The tank of a spraying drone hangs between two leg frames. Design the bracket that carries one side of it; we need 4,000 a year.

Datum: on the inboard face of the frame's crossbar, midway between its two M4 screws, which sit at ±44 mm along the bar. This face leans 19° from the vertical, its top toward the tank. The bar's leg clamps start 51 mm either side of the middle and stand 7 mm proud of the face. The tank has a level ledge, 18 mm below the datum. Two M5 bolts come up through it, 26.7 mm inboard and ±63.6 mm along. The bracket lies on the ledge with the nuts on top.

In a hard landing the full tank and the battery pull down on each bracket with about 1.2 kN. Spray liquid runs over it.

Two flat faces at a fixed angle make this a sheet part with one bend. 5052-H32 bends well and resists corrosion; anodising helps against the spray.

The upright web is 100 mm wide, so it passes between the leg clamps at ±51 mm. The foot starts at the same width and broadens to 146 mm once it is clear of them, to reach the tank bolts. The angle between web and foot is 71°, to suit the leaning bar.

The load sets the thickness. At the line of the M4 holes, 1.2 kN × 26.7 mm acts on a net width of 91 mm. With 4 mm sheet that is 32 N m over 243 mm³, about 130 MPa, against a yield near 190 MPa. At 3 mm it would be 235 MPa and stay bent.

The inside bend radius equals the thickness. The M4 holes end less than 6 mm from the bend, which could pull them oval, so they are drilled after bending.

The model, in build123d:

```python
"""Tank bracket, placed as in the drone: x runs along the bar, z is up and the tank lies toward +y.
The brief's datum is at (0, -163.7, 343)."""

import math
from functools import cache
from build123d import *

TRACK, SKID_Z, LEG_LEAN = 566, 15, 19
SEAT_ROWS = (82, 108, 134)
SEAT_V = 18
LEG_X = (SEAT_ROWS[1] - SEAT_V) / math.sqrt(2)  # along the bar, from its middle to each leg's axis and each tank bolt
RUNG_T = (133, 349)
PINCH_X = 44
RUNG_W = 12
LEDGE_Z, TANK_BOLT_Y, BRACKET_T, BRACKET_TIP = 325, 137, 4, 7
ADD, CUT, KEEP = Mode.ADD, Mode.SUBTRACT, Mode.INTERSECT
SIDES = (-1, 1)


def tan(degrees):
    return math.tan(math.radians(degrees))


def polar(r, degrees):
    return r * math.cos(math.radians(degrees)), r * math.sin(math.radians(degrees))


def four(x, y):
    return [(-x, -y), (x, -y), (x, y), (-x, y)]


def inset(points, by):
    """An outline with its edges moved inward; by: one distance, or one for each edge."""
    flat = [Vector(*p[:2]) for p in points]
    edges = list(zip(flat, flat[1:] + flat[:1]))
    turn = math.copysign(1, sum(a.cross(b).Z for a, b in edges))
    normals = [Vector(0, 0, turn).cross(b - a).normalized() for a, b in edges]
    moves = by if isinstance(by, list) else [by] * len(flat)
    out = []
    for k, p in enumerate(flat):
        m, n, c, d = normals[k - 1], normals[k], moves[k - 1], moves[k]
        det = m.cross(n).Z
        out.append((p.X + (c * n.Y - d * m.Y) / det, p.Y + (d * m.X - c * n.X) / det, *points[k][2:]))
    return out


def outline(points, r=0):
    """A closed wire through corners (x, y) or (x, y, radius)."""
    flat, corners = [Vector(*p[:2]) for p in points], []
    for k, p in enumerate(flat):
        radius = points[k][2] if len(points[k]) > 2 else r
        a, b = (flat[k - 1] - p).normalized(), (flat[(k + 1) % len(flat)] - p).normalized()
        half = math.acos(a.dot(b)) / 2
        corners.append([p + a * radius / math.tan(half), p + (a + b).normalized() * radius * (1 / math.sin(half) - 1), p + b * radius / math.tan(half)] if radius else [p])
    edges = []
    for here, following in zip(corners, corners[1:] + corners[:1]):
        if len(here) > 1:
            edges.append(Edge.make_three_point_arc(*here))
        edges.append(Edge.make_line(here[-1], following[0]))
    return Wire(edges)


def blend(lower, z0, upper, z1, r=0, plane=Plane.XY, mode=ADD):
    """Straight walls from one outline to another."""
    return add(Solid.make_loft([plane.offset(z) * outline(points, r) for points, z in ((lower, z0), (upper, z1))], ruled=True), mode=mode)


def slab(points, z0, z1, draft=0, r=0, plane=Plane.XY, mode=ADD):
    """An outline extruded from z0 to z1, narrowing by the draft angle."""
    if draft:
        return blend(points, z0, inset(points, abs(z1 - z0) * tan(draft)), z1, r, plane, mode)
    return add(Solid.extrude(Face(plane.offset(z0) * outline(points, r)), plane.z_dir * (z1 - z0)), mode=mode)


def rod(a, b, d, draft=0, mode=ADD):
    """A round from a to b, narrowing by the draft angle."""
    way = Vector(b) - Vector(a)
    plane = Plane(a, z_dir=way)
    return add(Solid.make_cone(d / 2, d / 2 - way.length * tan(draft), way.length, plane) if draft else Solid.make_cylinder(d / 2, way.length, plane), mode=mode)


def posts(spots, z0, z1, d, draft=0, mode=ADD):
    with Locations(*[tuple(p[:2]) for p in spots]):
        rod((0, 0, z0), (0, 0, z1), d, draft, mode)


def holes(spots, z0, z1, d, draft=0):
    posts(spots, z0, z1, d, draft, CUT)


END_VIEW = Plane.YZ  # outlines in y and z, extruded along x
TANK_BOLTS = four(LEG_X, TANK_BOLT_Y)
LADDER = Pos(0, -TRACK / 2, SKID_Z) * Rot(-LEG_LEAN, 0, 0)
RUNG_FACE = (LADDER * Pos(0, RUNG_W / 2, RUNG_T[1])).position
BRACKET_HEEL = RUNG_FACE.Y - (RUNG_FACE.Z - LEDGE_Z) * tan(LEG_LEAN)  # where the outer faces would meet
BRACKET_WEB = (RUNG_FACE.Z - LEDGE_Z) / math.cos(math.radians(LEG_LEAN))  # heel to the screws
BRACKET_PLAN = [(-50, -175), (50, -175), (50, -149), (73, -149, 4), (73, -128, 4), (-73, -128, 4), (-73, -149, 4), (-50, -149)]


@cache
def make_tank_bracket():
    along, across = Vector(*polar(1, 90 - LEG_LEAN)), Vector(*polar(1, -LEG_LEAN))
    heel = Vector(BRACKET_HEEL, LEDGE_Z)
    tip = heel + along * (BRACKET_WEB + BRACKET_TIP)
    inner = heel + Vector(BRACKET_T / tan(45 - LEG_LEAN / 2), BRACKET_T)
    with BuildPart() as bracket:
        slab([(heel.X, heel.Y, 2 * BRACKET_T), (-120, LEDGE_Z), (-120, inner.Y), (inner.X, inner.Y, BRACKET_T), tuple(tip + across * BRACKET_T)[:2], (tip.X, tip.Y)], -80, 80, plane=END_VIEW)
        slab(BRACKET_PLAN, LEDGE_Z, LEDGE_Z + 40, mode=KEEP)
        holes(TANK_BOLTS[:2], LEDGE_Z, LEDGE_Z + BRACKET_T, 5.5)
        with Locations(LADDER):
            for s in SIDES:
                rod((s * PINCH_X, 0, RUNG_T[1]), (s * PINCH_X, RUNG_W, RUNG_T[1]), 4.5, mode=CUT)
    return bracket.part


result = make_tank_bracket()
```
